- A plug that closes a port of an underwater robot's dry housing and holds gear motor, bearing and shaft seal in line.
- Datum: the port's outer face, on the shaft's axis; plus is outward, into the water.
- Port: 50.5 mm bore with a groove for a 50 × 2.5 mm O-ring; three screw bosses 35 mm from the axis, 120° apart.
- Motor's plate: at -11.8 mm, with three screw holes 21.5 mm from the axis, in line with the bosses.
- Bearing 22 × 6 mm: from 9.5 to 15.5 mm.
- Shaft seal 22 × 7 mm: from 17.5 to 24.5 mm.
- A side frame takes the outer end in a 28.35 mm bore, up to 25 mm.
- Loads: 116 N sideways on the shaft at 33 mm, 1.8 N·m of motor torque, 30 kPa from outside.
- 100,000 a year.

Everything here lies on one axis, so one moulding holds it all. I choose glass-filled polypropylene: it is stiff and takes up almost no water, so the fits stay.

A 50 mm spigot with a wall of about 2.3 mm enters the port and carries the O-ring. A 3 mm flange with three lugs takes the port's screws. Three bosses inside the spigot take the motor plate's.

The nose is 28 mm outside. The shaft's side load gives 116 N × 33 mm = 3.8 N·m at the flange, about 3 MPa on a section modulus of 1,290 mm³.

Bearing and seal enter from opposite ends and stop at a 2 mm web between them. The mould's cores meet at that web. The bearing's seat is bored after moulding to 21.97 mm, a light press fit that moulding alone wouldn't hold reliably.

CAD program (build123d, mm):

```python
"""Motor carrier. Plugs into the sealed box; holds the gear motor, the bearing 6900 and the shaft seal 10 x 22 x 7."""

import math
from build123d import *

CUT = Mode.SUBTRACT
SMALL_BOSS = 6.4
SMALL_PILOT = 2.3
PILOT = 2.8
HOLE = 3.9
MOTOR_X = 115
MOTOR_PLATE = 1.2
MOTOR_PLATE_R = 21.5
SPIGOT_D, CARRIER_X, CARRIER_LUG_R, CARRIER_LUGS = 50, 128, 35, (35, 155, 275)
BEARING_X = 137.5
SEAL_X = 145.5
NOSE_END = 153
NOSE_D = 28


def slope(angle):
    return math.tan(math.radians(angle))


def polar(r, angle, centre=(0, 0)):
    return centre[0] + r * math.cos(math.radians(angle)), centre[1] + r * math.sin(math.radians(angle))


def cone(d, z0, z1, draft=0.6, at=(0, 0), plane=Plane.XY):
    """A boss or core pin of diameter d at z0, narrowing toward z1."""
    base = Plane((at[0], at[1], z0), x_dir=(1, 0, 0), z_dir=(0, 0, z1 - z0))
    height = abs(z1 - z0)
    return plane * (Solid.make_cone(d / 2, d / 2 - height * slope(draft), height, base) if draft else Solid.make_cylinder(d / 2, height, base))


def pilot(z0, z1, at=(0, 0), d=PILOT, plane=Plane.XY):
    """The cored hole for a thread-forming screw that enters at z0, with its lead-in."""
    lead = z0 + math.copysign(0.5, z1 - z0)
    return [cone(d + 1.1, z0, lead, 45, at, plane), cone(d + 0.08, z0, z1, 0.5, at, plane)]


PLATE_SCREWS = [polar(MOTOR_PLATE_R, a) for a in (0, 120, 240)]
BEARING_SEAT_D, BEARING_WIDTH = 21.97, 6

back, bearing, seal, end = (x - CARRIER_X for x in (MOTOR_X + MOTOR_PLATE, BEARING_X, SEAL_X, NOSE_END))
r, nose, seat = SPIGOT_D / 2, NOSE_D / 2, BEARING_SEAT_D / 2
with BuildPart() as carrier:
    with BuildSketch(Plane.XZ):
        Polygon((r - 2.4, 0), (r - 2.2, back), (r - 0.7, back), (r - 0.1, back + 1), (r + 0.02, 0), (r + 4.5, 0), (r + 4.5, 3), (nose + 0.16, 3), (nose - 0.06, end - 0.6), (nose - 0.6, end),
                (11.4, end), (10.975, end - 0.5), (10.975, seal), (9.5, seal), (9.5, bearing + BEARING_WIDTH), (seat, bearing + BEARING_WIDTH), (seat, bearing),
                (11.3, bearing - 0.8), (11.4, 0), align=None)
    revolve(axis=Axis.Z)
    with BuildSketch():
        with PolarLocations(CARRIER_LUG_R - 3, len(CARRIER_LUGS)):
            SlotCenterToCenter(6, 9)
        with PolarLocations(CARRIER_LUG_R, len(CARRIER_LUGS)):
            Circle(HOLE / 2, mode=CUT)
    extrude(amount=3)
    add([cone(SMALL_BOSS - 0.3, back, 1, -0.6, at) for at in PLATE_SCREWS])
    add([hole for at in PLATE_SCREWS for hole in pilot(back, back + 10.5, at, SMALL_PILOT)], mode=CUT)

result = carrier.part
```
